This cross frame sits just ahead of the fuel tank and helps carry both tank and wing. One per aircraft, 40 a year.

From the middle of the pod at the chine, z up: the belly's inside is at z -108, the deck's at 198, and the half width is 222 at the chine. Side webs stand on the frame from z -11 up, with inner faces at y = ±(193.5 - 0.12 z). Two 6 mm keelsons pass at y ±100, up to z -72. The tank's floor, 270 wide, butts on the rear at z -72 to -76, with 450 N on this frame at 3.8 g. The wing's bearer blocks are bonded on the front, y 135 to 177, z 102 to 172, each with about 2.2 kN.

A 31 mm filler hose passes at y 0, z 110, a 10 mm vent hose at y 85, z 168, and looms at y ±177, z 6. Two 22 mm sockets with one flat sit at y ±40, z 174. Leaked fuel must run aft along the belly.

The frame works in its own plane, as a ring between webs, floor and skins. Laser-cut 4 mm plywood is stiff that way, glues well to everything round it, and needs no tooling. Fuel-proof varnish seals it.

Below z -11 it reaches the skin. Above that it stops at the side webs, so they can drop onto its shoulders.

One large window saves weight and lets the filler hose through. It is 312 mm wide at z -55 and 240 at z 146, with 40 mm corners. Those limits keep full plywood behind the bearer blocks and the tank floor's edge, and leave about 50 mm above and below.

Notches 6.2 mm wide straddle the keelsons. The looms get 22 mm holes, the vent hose a 14 mm one. Three 14 mm limber holes at the belly, one in the middle and one outside each keelson, let a leak run aft from every channel.

CAD program (FreeCAD, mm):

```python
"""Front tank frame."""

import math
import FreeCAD as App
import Part
from FreeCAD import Vector

SKIN = 1.0
GLUE = 0.08
SEAM = 1.0
THIN_PLY, PLY, THICK_PLY = 4, 6, 12
SLOT_PLAY = 0.2
LOOM_HOLE = 22
SOCKET_FLAT = 9.5
POD = App.Placement(Vector(0, 0, 549), App.Rotation(Vector(0, 1, 0), -1.5))
DECK_ROWS = [(10, 7, 8, 0, 0.05, 2), (40, 34, 40, 0, 0.15, 2), (77, 62, 77, 0, 0.2, 2), (150, 110, 134, 0, 0.22, 2), (257, 166, 205, 0, 0.22, 2), (374, 214, 264, 0, 0.22, 2),
             (490, 248, 304, 0, 0.22, 2), (607, 268, 331, 0.02, 0.22, 2), (720, 274, 342, 0.05, 0.22, 2), (850, 272, 340, 0.12, 0.21, 2.05), (1020, 260, 326, 0.25, 0.19, 2.1),
             (1200, 244, 307, 0.42, 0.16, 2.2), (1380, 230, 294, 0.6, 0.13, 2.3), (1550, 222, 289, 0.68, 0.12, 2.4), (1700, 222, 289, 0.68, 0.12, 2.4),
             (1860, 222, 272, 0.68, 0.12, 2.4), (2250, 216, 240, 0.68, 0.12, 2.4), (2640, 200, 190, 0.68, 0.12, 2.4)]
BELLY_ROWS = [(10, 6, 0, 0.1, 2), (40, 20, 0.05, 0.5, 2), (77, 36, 0.1, 0.6, 2), (150, 60, 0.15, 0.7, 2.1), (257, 88, 0.2, 0.7, 2.3), (374, 107, 0.25, 0.7, 2.5), (490, 118, 0.3, 0.7, 2.7),
              (720, 126, 0.35, 0.7, 3), (1020, 117, 0.45, 0.65, 3.3), (1200, 108, 0.5, 0.6, 3.6), (1450, 102, 0.55, 0.55, 4), (1900, 108, 0.55, 0.5, 4), (2640, 120, 0.55, 0.4, 4)]
POD_END = DECK_ROWS[-1][0]
DECK_SPLITS = (830, 1700)
SADDLE_GAP = 2.5
SADDLE_SHOULDER = 24
SADDLE_FULLNESS = 6
SIDE_HALF, SIDE_LEAN = 222, 0.12  # the flat side that the main legs bear on
SIDE = App.Placement(Vector(0, SIDE_HALF, 0), App.Rotation(Vector(1, 0, 0), math.degrees(math.atan(SIDE_LEAN))))
WEB_IN = 2 * THICK_PLY + 3 * GLUE
WEB_BOTTOM = -8
WEB = SIDE * App.Placement(Vector(0, -WEB_IN - THIN_PLY / 2, 0), App.Rotation())
TANK_FRAME_XS = (1853, 2333)
KEELSON_Y, KEELSON_TOP = 100, -72
TANK_SIZE = (430, 330, 224)
TANK_Z = 44
TANK_VENT_Y = 85
ELBOW_HIGH = 12
DRAIN_YS = (0, KEELSON_Y + 16, -KEELSON_Y - 16)
LIMBER_D = 14
WING_SOCKET = (40, 174)
SIDE_WAY = (177, 6)
SPAN = 6050
WING = App.Placement(Vector(1725, 0, 840), App.Rotation(Vector(0, 1, 0), 2.5))
ROOT_CHORD, KINK_CHORD, THICKNESS, CAMBER = 750, 510, 0.125, 13
CENTRE_HALF = 885
PANEL_LENGTH = 1864
HINGE_SHARE = 0.75  # this line of the wing is straight
HINGE_X = HINGE_SHARE * ROOT_CHORD
TIP_LENGTH = SPAN / 2 - CENTRE_HALF - SEAM - PANEL_LENGTH
TIP_ROWS = [(0, HINGE_X - HINGE_SHARE * KINK_CHORD, HINGE_X + (1 - HINGE_SHARE) * KINK_CHORD, 1), (90, 250, 640, 0.72), (160, 308, 585, 0.48), (225, 368, 515, 0.23), (TIP_LENGTH, 422, 450, 0.012)]


def along(rows, x):
    """The values of a table at x, on curves that pass through its rows and never overshoot them."""
    k = max(0, min(len(rows) - 2, sum(row[0] <= x for row in rows) - 1))

    def rate(i, c):
        return (rows[i + 1][c] - rows[i][c]) / (rows[i + 1][0] - rows[i][0])

    def slope(i, c):
        if i in (0, len(rows) - 1):
            return rate(min(i, len(rows) - 2), c)
        p, q = rate(i - 1, c), rate(i, c)
        return 2 * p * q / (p + q) if p * q > 0 else 0

    h = rows[k + 1][0] - rows[k][0]
    t = (x - rows[k][0]) / h
    return [(1 + 2 * t) * (1 - t) ** 2 * rows[k][c] + t * (1 - t) ** 2 * h * slope(k, c) + t * t * (3 - 2 * t) * rows[k + 1][c] + t * t * (t - 1) * h * slope(k + 1, c) for c in range(1, len(rows[0]))]


def steps(a, b, count):
    return [a + (b - a) * k / count for k in range(count + 1)]


def between(a, b, t):
    return a + (b - a) * t


def spaced(points, count):
    """Points at even steps along a fine line, closer where it turns."""
    ways = [math.atan2(b[1] - a[1], b[0] - a[0]) for a, b in zip(points, points[1:])]
    lengths = [math.dist(a, b) for a, b in zip(points, points[1:])]
    total, run = sum(lengths), [0]
    for k, length in enumerate(lengths):
        run.append(run[-1] + length / total + 0.2 * abs(math.remainder(ways[k] - ways[max(k - 1, 0)], math.tau)))
    out, k = [], 0
    for s in steps(0, run[-1], count):
        while k < len(lengths) - 1 and run[k + 1] < s:
            k += 1
        t = (s - run[k]) / (run[k + 1] - run[k])
        out.append((between(points[k][0], points[k + 1][0], t), between(points[k][1], points[k + 1][1], t)))
    return out


def normals(points):
    """Unit normals to the left of a line of points."""
    out = []
    for k, p in enumerate(points):
        a, b = points[max(k - 1, 0)], points[min(k + 1, len(points) - 1)]
        before, after = math.dist(a, p) or 1, math.dist(p, b) or 1
        du, dv = (p[0] - a[0]) / before + (b[0] - p[0]) / after, (p[1] - a[1]) / before + (b[1] - p[1]) / after
        out.append((-dv / math.hypot(du, dv), du / math.hypot(du, dv)))
    return out


def spline(points):
    curve = Part.BSplineCurve()
    curve.interpolate(Points=points, Parameters=[float(k) for k in range(len(points))])
    return curve.toShape()


def loop(*runs):
    """A closed wire: each run of three points or more is a spline, and straight lines join the runs."""
    runs = [[Vector(u, 0, v) for u, v in run] for run in runs]
    edges = []
    for run, following in zip(runs, runs[1:] + runs[:1]):
        if len(run) > 2:
            edges.append(spline(run))
        if (run[-1] - following[0]).Length > 1e-6:
            edges.append(Part.LineSegment(run[-1], following[0]).toShape())
    return Part.Wire(edges)


def spot(place, *point):
    return tuple(round(v, 4) for v in place.multVec(Vector(*point)))


def plate(outline, thick):
    """A flat piece, centred on the plane of its outline."""
    return outline.extrude(Vector(0, thick / 2, 0)).fuse(outline.extrude(Vector(0, -thick / 2, 0)))


def through(outline):
    """A cutter that passes right through the frame."""
    return outline.translated(Vector(0, -THIN_PLY, 0)).extrude(Vector(0, 2 * THIN_PLY, 0))


def polygon(points):
    corners = [Vector(u, 0, v) for u, v in points]
    return Part.Face(Part.makePolygon(corners + corners[:1]))


def saddle_height(x):
    """The rear deck's crown lies just under the wing."""
    line = [spot(POD.inverse() * WING, u, 0, -v) for u, v in foil(0, -1, SKIN)]
    rows = [(p[0], p[2] - SADDLE_GAP - SKIN) for p in line[6::3]]
    return along([(DECK_SPLITS[1] - 40, rows[0][1] + 8), *rows, (POD_END + 40, rows[-1][1] - 18)], x)[0]


def pod_quarter(x, part):
    """The inside of the "deck", "saddle" or "belly" from the right chine to the middle, as (y, height)."""
    half, high, straight, lean, full = along(DECK_ROWS, x)
    if part == "belly":
        high, straight, lean, full = along(BELLY_ROWS, x)
    elif part == "saddle":
        high = saddle_height(x)
        straight, full = 1 - SADDLE_SHOULDER / high, SADDLE_FULLNESS
    straight = max(straight, 0.001)
    side = [(half - lean * z, z) for z in steps(0, straight * high, 30)[:-1]]
    for t in steps(0, math.pi / 2, 200):
        radius = (math.cos(t) ** full + math.sin(t) ** full) ** (-1 / full)
        z = between(straight * high, high, radius * math.sin(t))
        side.append(((half - lean * z) * radius * math.cos(t), z))
    return spaced(side, 18)


def pod_arch(x, part, out=0.0):
    """That section from the left chine to the right, moved out square to the surface."""
    arch = lambda at: [(-y, z) for y, z in pod_quarter(at, part)] + pod_quarter(at, part)[-2::-1]
    points, moved = arch(x), []
    for p, n, a, b in zip(points, normals(points), arch(x - 2), arch(x + 2)):
        reach = out * math.hypot(1, ((b[0] - a[0]) * n[0] + (b[1] - a[1]) * n[1]) / 4)
        moved.append((p[0] + n[0] * reach, p[1] + n[1] * reach) if p[1] > 0 else (p[0] + reach / n[0], 0))
    return moved


def pod_line(x, part, out=0.0):
    return [(x, y, -z if part == "belly" else z) for y, z in pod_arch(x, part, out)]


def belly_z(x, y):
    """The inside of the belly."""
    return -along(pod_quarter(x, "belly")[::-1], abs(y))[0]


def pod_face(x, thick, top="deck"):
    """What fits inside the skins all through a frame's thickness, as (y, z)."""
    runs = []
    for part in (top, "belly"):
        pairs = zip(pod_line(x - thick / 2, part, -GLUE), pod_line(x + thick / 2, part, -GLUE))
        runs.append([min(a, b, key=lambda p: math.hypot(p[1], p[2]))[1:] for a, b in pairs])
    return Part.Face(loop(runs[0], runs[1][::-1]))


def window(half_low, half_high, z0, z1, radius):
    opening = through(polygon([(-half_low, z0), (half_low, z0), (half_high, z1), (-half_high, z1)]))
    return opening.makeFillet(radius, [e for e in opening.Edges if e.BoundBox.YLength > THIN_PLY])


def cut_round(points, d):
    """Round holes through the frame."""
    return [Part.makeCylinder(d / 2, 2 * THIN_PLY, Vector(u, -THIN_PLY, v), Vector(0, 1, 0)) for u, v in points]


def cut_square(*boxes):
    """Square notches (u0, u1, v0, v1) through the frame."""
    return [through(polygon([(u0, v0), (u1, v0), (u1, v1), (u0, v1)])) for u0, u1, v0, v1 in boxes]


def keelson_notches():
    half = PLY / 2 + SLOT_PLAY / 2
    return [(y - half, y + half, -200, KEELSON_TOP + 0.1) for y in (KEELSON_Y, -KEELSON_Y)]


def web_y(z, face):
    """y of the right side web's outer (1) or inner (-1) face at that height, with its bond line."""
    return SIDE_HALF - SIDE_LEAN * z - (WEB_IN + THIN_PLY / 2 - face * (THIN_PLY / 2 + GLUE)) * math.hypot(1, SIDE_LEAN)


def web_step():
    """The height at which the frames carry the webs."""
    return spot(WEB, 0, -THIN_PLY / 2, WEB_BOTTOM)[2] - GLUE


def cut_sides(points):
    """An opening on both sides of the frame."""
    return [through(polygon([(side * y, z) for y, z in points])) for side in (1, -1)]


def web_way():
    """What a rear frame leaves free, so that the web drops onto its side."""
    return [(web_y(web_step(), -1), web_step()), (300, web_step()), (300, 400), (web_y(400, -1), 400)]


def pair(point):
    return [(side * point[0], point[1]) for side in (1, -1)]


def cut_limbers(x):
    return cut_round([(y, belly_z(x, y)) for y in DRAIN_YS], LIMBER_D)


def naca(f):
    """Half thickness of the four-digit section at the share f of its chord, for a thickness of 1."""
    return 5 * (0.2969 * math.sqrt(f) - 0.126 * f - 0.3516 * f ** 2 + 0.2843 * f ** 3 - 0.1036 * f ** 4)


def camber(f):
    return CAMBER * (1 - ((f - 0.4) / (0.4 if f < 0.4 else 0.6)) ** 2)


def wing_station(y):
    """Leading edge, chord and thickness at y along the outer panel; before it lies the straight centre wing, beyond it the tip."""
    if y > PANEL_LENGTH:
        nose, tail, share = along(TIP_ROWS, y - PANEL_LENGTH)
        return nose, tail - nose, share * THICKNESS * KINK_CHORD, share
    chord = between(ROOT_CHORD, KINK_CHORD, max(y, 0) / PANEL_LENGTH)
    return HINGE_X - HINGE_SHARE * chord, chord, THICKNESS * chord, 1


def wing_height(y, x, side):
    """z of the inside of the upper (1) or lower (-1) skin."""
    nose, chord, thick, share = wing_station(y)
    f = min(max((x - nose) / chord, 0), 1)
    return share * camber(f) + side * thick * naca(f)


def thickened(line, out, sweep=0.0):
    """A half section moved out by that much; its nose stays on the chord."""
    moved = [(p[0] + n[0] * out * math.hypot(1, sweep * n[0]), p[1] + n[1] * out) for p, n in zip(line, normals(line))]
    return [(line[0][0] - out * math.hypot(1, sweep), 0), *moved[1:-1], (line[-1][0], line[-1][1] + out / normals(line)[-1][1])]


def foil(y, side, out=0.0, end=None):
    """One side of the wing's section from the leading edge to end, as (x, distance from the chord)."""
    nose, chord = wing_station(y)[:2]
    xs = [between(nose, end or nose + chord, t * t * (2 - t) / 2 + t * t / 2) for t in steps(0, 1, 24)]
    sweep = (wing_station(y + 0.5)[0] - nose) / 0.5
    return thickened([(x, side * wing_height(y, x, side)) for x in xs], out, sweep)


def socket_hole(x, z):
    """A round hole with a flat at its top."""
    half = math.sqrt((LOOM_HOLE / 2) ** 2 - SOCKET_FLAT ** 2)
    left, right = Vector(x - half, 0, z + SOCKET_FLAT), Vector(x + half, 0, z + SOCKET_FLAT)
    arc = Part.Arc(left, Vector(x, 0, z - LOOM_HOLE / 2), right).toShape()
    flat = Part.LineSegment(right, left).toShape()
    return through(Part.Face(Part.Wire([arc, flat])))


k = 0

hose_z = TANK_Z + TANK_SIZE[2] / 2 + ELBOW_HIGH
frame = plate(pod_face(TANK_FRAME_XS[k], THIN_PLY / 2, "saddle"), THIN_PLY)
openings = cut_sides(web_way())
openings.append(window(156, 120, -55, 146, 40))
openings += cut_round(pair(SIDE_WAY), LOOM_HOLE)
openings += cut_limbers(TANK_FRAME_XS[k])
openings += cut_round([(0 if k else TANK_VENT_Y, hose_z)], 14)
if k == 0:
    openings += [socket_hole(*p) for p in pair(WING_SOCKET)]
openings += cut_square(*keelson_notches())

result = frame.cut(openings).removeSplitter()
Part.show(result)
```
